The cart's boom swings about a vertical shoulder pin and must stop before it meets the push handle. Design the stop, which sits on the carriage.

Take the pin's axis as origin, with x to the right and y forward. The carriage plate lies behind it: front face at y -50, 74 mm wide about x 0, and 15 thick. The boom is a tube 50 mm wide, centred on the pin, and must be stopped when it points 20 degrees forward of +x. Its side is flat and free for contact from 45 to 80 mm out from the pin. The boom's hinge barrel, 65 mm in diameter, turns about the pin and must stay clear.

Someone leaning on the arm's end puts about 4 kN on the stop. 25 a year.

The contact face has to lie along the boom's side at 20 degrees, while the only thing to hold on to is the carriage plate's corner. One flat profile joins the two: S235, 12 mm thick, laser-cut, with no bends or machining.

The pad touches the boom over the full 35 mm allowed, so 4 kN is spread over 35 x 12 mm, about 10 MPa, and the tube's wall is not dented. A notch fits over the plate's corner: 27 mm along the front face and 12 mm down the edge. It places the stop for welding. The boom's push passes some 45 mm outside the plate's corner, so it pries the stop's root off the front face, and the weld has to hold it. Fillets of 4 mm throat along the whole notch, above and below, carry at most 490 N/mm at the root, about 120 MPa, which S235 bears.

The section through the notch's corner is about 36 mm wide. The load passes some 44 mm from its middle, which gives under 80 MPa. The inner edge runs straight from plate to pad and stays 9.6 mm clear of the barrel.

CAD program (build123d, mm):

```python
"""Swing stop."""

from build123d import *

SHOULDER_Y = 160
SWING_ANGLE = 20
COLUMN = 100
PLATE = 12
GUIDE_LENGTH = 1380
GUIDE_OVERHANG = 40
GUIDE_PAD, GUIDE_SLOT = (40, 8, GUIDE_LENGTH - 2 * GUIDE_OVERHANG), (28.12, 3)  # the size 30 rail lies between two milled shoulders
GUIDE_Y = COLUMN / 2 + GUIDE_PAD[1] - GUIDE_SLOT[1]
BLOCK_H = 42
BLOCK_SLOT = (60.15, 2)  # the blocks lie between two milled shoulders
SLED_T = 15
SLED_W = 74
SLED_Y = GUIDE_Y + BLOCK_H - BLOCK_SLOT[1] + SLED_T - SHOULDER_Y
SWING_PAD = (45, 80)
SWING_ROOT = 10
BOOM_W = 50

(near, far), edge, face = SWING_PAD, SLED_W / 2, -BOOM_W / 2
pad = [tuple(Vector(x, y).rotate(Axis.Z, SWING_ANGLE))[:2] for x, y in ((far, face - PLATE), (far, face), (near, face))]
with BuildPart() as stop:
    with BuildSketch():
        Polygon((SWING_ROOT, SLED_Y), (edge, SLED_Y), (edge, SLED_Y - PLATE), (edge + PLATE, SLED_Y - PLATE), *pad, align=None)
    extrude(amount=PLATE)

result = stop.part
```
